- Screw lid for the crop-chemical tank of a spraying drone, opened by gloved hands at every refill.
- Datum: the neck's upper rim.
- Neck: outside thread of 116 mm, pitch 3 mm, running 33 mm down; the mouth is 102 mm wide. The tank's shoulder begins 40 mm below the rim.
- A flat rubber gasket, 116.4 mm outside, 98 mm inside and 3 mm thick, seals on the rim at 2.5 mm. It should stay in the lid.
- A bought vent valve snaps into a 6 mm hole and has a groove 3.5 mm wide. It holds up to 0.1 bar.
- Sun, pesticides, daily washing.
- 100 a year.

Gloved, wet hands need a large grip, and the lid must resist pesticides. Polypropylene does that, but the plain kind turns brittle in the sun, so the bar must be a black, UV-stabilised grade. At this volume I turn it from bar and cut the thread on the lathe, since a mould with an unscrewing core wouldn't pay.

The lid is 130 mm across and 37 mm high. Thirty-six milled flutes give the grip and leave 4 mm of wall outside the thread. They are 3 mm deep at the foot of the skirt and about 1 mm at the roof, since the outside tapers. The roof is 3.5 mm thick to match the valve's groove, with the 6 mm hole in its centre.

Under the roof, 5 mm stay free of thread. The slightly oversized gasket presses in there and stays put. At 0.1 bar the lid sees about 80 N over the mouth, which is little for this thread. The skirt ends 31 mm below the rim, so it can't land on the tank's shoulder before the gasket is tight. The long thread takes about ten turns to open, which is slow.

CAD program (CadQuery, mm):

```python
"""Spray cap."""

import cadquery as cq

SPRAY_NECK = (15, 116, 676, 716)  # y, thread, foot, top
SPRAY_CAP = (130, 37, 36)  # diameter, height, flutes
CAP_WALL = 3.5
CAP_VENT = 6
FLUTE_D = 8


def cap(d, height, flutes, neck):
    """A fluted screw cap with a hole for its vent valve; origin in the middle of the inside of its roof."""
    rim = CAP_WALL - height
    lid = (
        cq.Workplane("XZ")
        .polyline([
            (CAP_VENT / 2, 0),
            (CAP_VENT / 2, CAP_WALL),
            (d / 2 - 2, CAP_WALL),
            (d / 2, rim + 6),
            (d / 2, rim),
            (neck / 2, rim),
            (neck / 2, 0),
        ])
        .close()
        .revolve(360, (0, 0, 0), (0, 1, 0))
        .faces(">Z")
        .edges(cq.selectors.RadiusNthSelector(-1))
        .fillet(3)
    )
    cap_flutes = (
        cq.Workplane("XY", origin=(0, 0, rim))
        .polarArray(d / 2 + 1, 0, 360, flutes)
        .circle(FLUTE_D / 2)
        .extrude(height)
    )
    return lid.cut(cap_flutes)


result = cap(*SPRAY_CAP, SPRAY_NECK[1])
```
